On the fastest part of a robot's arm, a drag chain ends beside the arm, and its cables turn sideways into it. A bracket stands behind the chain. We need a cover for the front, to keep the cables from catching while letting air through.

Datum: the arm's side at the bracket's lower edge, x negative away from the arm, z up.
- The chain is closed, 79 wide and 36 deep, centred on x = -91, and comes from below.
- Its end collar has through holes for M4 at x = -135 and -47, z = 144. The same screws must hold cover, collar and bracket.
- The cables enter the arm at z = 180 and 212.
- The bracket behind is 140 wide and 242 high, with its upper outer corner rounded to 70.

The arm reaches 1.9 m/s and speeds up at 22 m/s2. 150 a year.

Mass counts on the fastest stage, and the cover carries only itself. I take 2 mm 5052 aluminium. The sheet weighs about 0.16 kg, where steel would weigh 0.5, so even at 22 m/s2 upward it pulls on its screws with only about 5 N, its own weight included.

The outline follows the bracket, with the same 70 mm corner, so the two close the chain's end like a sandwich. It stops 2 mm short of the arm's side. It is a flat laser-cut blank, because the 36 mm collar already holds the distance.

Two 4.5 holes at z = 144 take the screws that pass through everything. The outer one is close to the edge, with 2.75 mm of metal left, since the collar reaches nearly as far as the bracket.

Slots 3 and 4 mm wide lie over the cables' turn and let air through. A zigzag of 2.5 mm slots runs down the chain, but it lies against closed links, so it brings the cables hardly any air.

The part in build123d (millimetres):

```python
"""Chain cover, drawn flat: x is the brief's x, y is its z, and the thickness goes from the collar's face at z = 0 to the front."""

from build123d import *

CLEAR = {3: 3.4, 4: 4.5, 5: 5.5, 6: 6.6, 8: 9, 10: 11, 12: 13.5}
CROSS_Y = -623
NOSE_T = 20
HEAD_BACK = CROSS_Y - NOSE_T
CHAIN_PLATE_OFF = 10
SECOND_W = 106
BRACKET_Z = 1360
BRACKET_H = 242
BRACKET_W = 140
CHAIN_H = 36
COLLAR_L = 24
COLLAR_SCREWS = 44
LIFT_BEND = (-144, HEAD_BACK + CHAIN_PLATE_OFF - CHAIN_H / 2 - 85, 465)
LIFT_COLLARS = (660, 1516)


def outline(*corners):
    """A face through corners (x, y) or (x, y, radius)."""
    points = [c[:2] for c in corners]
    clockwise = sum(a[0] * b[1] - b[0] * a[1] for a, b in zip(points, points[1:] + points[:1])) < 0
    with BuildSketch() as face:
        Polygon(*(points[::-1] if clockwise else points), align=None)
        for x, y, radius in (c for c in corners if len(c) == 3):
            fillet(face.vertices().sort_by_distance((x, y, 0))[0], radius)
    return face.sketch


BRACKET_COLLAR = [(LIFT_BEND[0] + x + SECOND_W / 2, LIFT_COLLARS[1] - COLLAR_L / 2 - BRACKET_Z) for x in (-COLLAR_SCREWS, COLLAR_SCREWS)]


def bracket_face(right):
    return outline((-BRACKET_W, 0), (right, 0), (right, BRACKET_H), (-BRACKET_W, BRACKET_H, 70))


middle = LIFT_BEND[0] + SECOND_W / 2
with BuildPart() as cover:
    with BuildSketch():
        add(bracket_face(-2))
        with Locations(*BRACKET_COLLAR):
            Circle(CLEAR[4] / 2, mode=Mode.SUBTRACT)
        for k in range(6):  # vents over the cables' turn
            with Locations((-32, 170 + 11 * k)):
                SlotOverall(28, 4, mode=Mode.SUBTRACT)
            with Locations((-88 + k * k * 0.6, 168 + 11 * k)):
                SlotOverall(56 - k * k * 1.1, 3, rotation=8, mode=Mode.SUBTRACT)
        for k in range(5):  # a zigzag of slots down the chain
            for side in (-1, 1):
                with Locations((middle, 22 + 22 * k + 5.5 * side)):
                    SlotOverall(20, 2.5, rotation=20 * side, mode=Mode.SUBTRACT)
    extrude(amount=2)

result = cover.part
```
